A vacuum lifting attachment for steel sheet rides on a forklift's two tines, and this part receives one of them. Measured from its front end, a 15 mm deck is welded to its inner side from 50 to 335 mm, flush with the top, and cross-ties 80 mm high join that side at 0 to 50 and 490 to 540 mm. The tine, 100 × 40 to 125 × 45 mm, bears under the roof. An M16 screw on the centre line at 510 mm clamps it from below, in a tapped plate 15 mm thick that lies on the floor inside; a second such plate lies at 100 mm, and nuts 24 mm across flats must reach both plates from underneath. With the load swung out, one part bears on its tine with 15 kN while the other pulls on its screw with 8 kN. We need 120 a year.

The part has to swallow the thickest tine and the tapped plate together: 45 + 15 = 60 mm. A standard rectangular tube of 160 × 80 × 4 mm is 72 mm high inside, which leaves 12 mm for driving in, and 152 mm wide, which leaves 27 mm beside the widest tine. Its 80 mm height also matches the cross-ties.

S355 tube, sawn to 540 mm, needs no long seams and welds readily to deck and ties. The worst bending is 8 kN at the screw, 175 mm behind the deck: about 1.4 kN m, or 27 MPa in the tube.

Two 32 mm holes go through the floor only, on the centre line at 100 and 510 mm. A 24 mm nut measures 27.7 mm over its corners, so it passes and seats on the plate, not on the tube's wall. The roof stays whole where the tine bears.

The part in FreeCAD (millimetres):

```python
"""Fork pocket."""

import FreeCAD as App
import Part
from FreeCAD import Vector

BASE_X = (490, 1030)
POCKET_W, POCKET_H, POCKET_WALL, POCKET_R = 160, 80, 4, 8
POCKET_L = BASE_X[1] - BASE_X[0]
CLAMP_SCREW_X = (590, 1000)
NUT_HOLE = 32


def rounded_bar(width, height, corner, length):
    """Bar along +X, centred on the X axis, with its long edges rounded."""
    bar = Part.makeBox(length, width, height, Vector(0, -width / 2, -height / 2))
    long_edges = [e for e in bar.Edges if abs(e.tangentAt(e.FirstParameter).x) > 0.9]
    return bar.makeFillet(corner, long_edges)


def box_section(width, height, wall, corner, length):
    outer = rounded_bar(width, height, corner, length)
    inner = rounded_bar(width - 2 * wall, height - 2 * wall, corner - wall, length)
    return outer.cut(inner)


pocket = box_section(POCKET_W, POCKET_H, POCKET_WALL, POCKET_R, POCKET_L)

# Nut holes through the bottom wall only
nut_holes = [
    Part.makeCylinder(NUT_HOLE / 2, POCKET_H, Vector(x - BASE_X[0], 0, -POCKET_H))
    for x in CLAMP_SCREW_X
]
pocket = pocket.cut(nut_holes)

result = pocket
Part.show(result)
```
